Two of these fix a small solenoid valve to an aluminium adapter block, and each also carries one air line between them. Distances count from the block's outer face, where the screw goes in.

- Block: 16 mm thick, with a plain 10 mm bore right through. A 4 mm air passage enters the bore from the side, 8 mm deep.
- Both faces of the block have an O-ring recess round the bore, 13.2 mm across and 1.2 mm deep. The screw must bear on the block outside it.
- Solenoid valve: G1/8 port against the block's far face, threaded 10 mm deep.
- Air must pass whatever angle the screw stops at, without throttling a 4 mm orifice. 5 bar.
- A neighbouring box, fitted after the screws, stands 6.5 mm from the outer face; the next screw is 20 mm away.
- 1,000 a year.

Air has to get from the side passage into the screw at any angle, so a groove runs all the way round it. I turn the screw from 14 mm hexagon bar in free-cutting brass and nickel plate it.

The groove is 6 mm wide with a 7.5 mm root, centred 8 mm down. In the 10 mm bore it leaves 1.25 × 6 mm each way round, 15 mm² in all. A 3 mm cross hole opens on both sides for 14 mm², and feeds a 4 mm bore of 12.6 mm². Nothing along the way is tighter than the orifice.

The shank is 24 mm long, so 8 mm of G1/8 thread enters the valve and cannot touch the bottom.

The O-ring's recess leaves only 0.4 mm under the middle of each flat. The head's underside is therefore a full hexagon without a chamfer, and its corners bear too. At 3.5 mm high, the head clears the box by 3 mm.

The part in build123d (millimetres):

```python
"""Hollow screw. G1/8: holds the solenoid valve and carries its air. The whole hexagon bears, round the O-ring's recess."""

from build123d import *

AIR_D = 4
ADAPTER_IN_Y = -16
G18 = 9.73
AIR_Y = -24
CROSS_HOLE_D = 3
BANJO_L = 24
BANJO_CROSS = AIR_Y - ADAPTER_IN_Y
BANJO_HEAD = 3.5
BANJO_FLATS = 14
CUT = Mode.SUBTRACT


def turn(*corners, mode=Mode.ADD):
    """Revolves an outline of (diameter, z) corners about Z."""
    with BuildSketch(Plane.XZ) as half:
        Polygon(*[(d / 2, z) for d, z in corners], align=None)
    revolve(half.sketch, Axis.Z, mode=mode)


def rounds(d, start, end, places=((0, 0),), plane=Plane.XY, mode=Mode.ADD, taper=0):
    """A round boss at each place, from start to end along the plane's normal."""
    with BuildSketch(plane.offset(start)) as circles:
        with Locations(*places):
            Circle(d / 2)
    extrude(circles.sketch, end - start, mode=mode, taper=taper)


def holes(d, start, end, places=((0, 0),), plane=Plane.XY):
    rounds(d, start, end, places, plane, CUT)


def groove(face_d, root_d, start, width):
    turn((face_d, start), (root_d, start), (root_d, start + width), (face_d, start + width), mode=CUT)


def hexagon(flats, low, high):
    """A hexagon with chamfered corners; the first feature of its piece."""
    with BuildSketch(Plane.XY.offset(low)) as plan:
        RegularPolygon(flats / 2, 6, major_radius=False)
    extrude(plan.sketch, high - low)
    over, drop = 1.2 * flats, 0.06 * flats
    turn((0, low), (flats - 0.1, low), (over, low + drop), (over, high - drop), (flats - 0.1, high), (0, high), mode=Mode.INTERSECT)


def rims(piece, *corners):
    """The round edges about Z at these (diameter, z) corners."""
    return [e for e in piece.edges().filter_by(GeomType.CIRCLE) for d, z in corners
            if abs(2 * e.radius - d) < 0.11 and (e.arc_center - Vector(0, 0, z)).length < 0.01]


with BuildPart() as screw:
    hexagon(BANJO_FLATS, -1, BANJO_HEAD)
    split(bisect_by=Plane.XY)
    rounds(G18, -BANJO_L, 0)
    chamfer(rims(screw, (G18, -BANJO_L)), 0.7)
    groove(G18, 7.5, BANJO_CROSS - 3, 6)
    holes(AIR_D, -BANJO_L, BANJO_CROSS + 2)
    holes(CROSS_HOLE_D, -G18, G18, [(0, BANJO_CROSS)], Plane.YZ)

result = screw.part
```
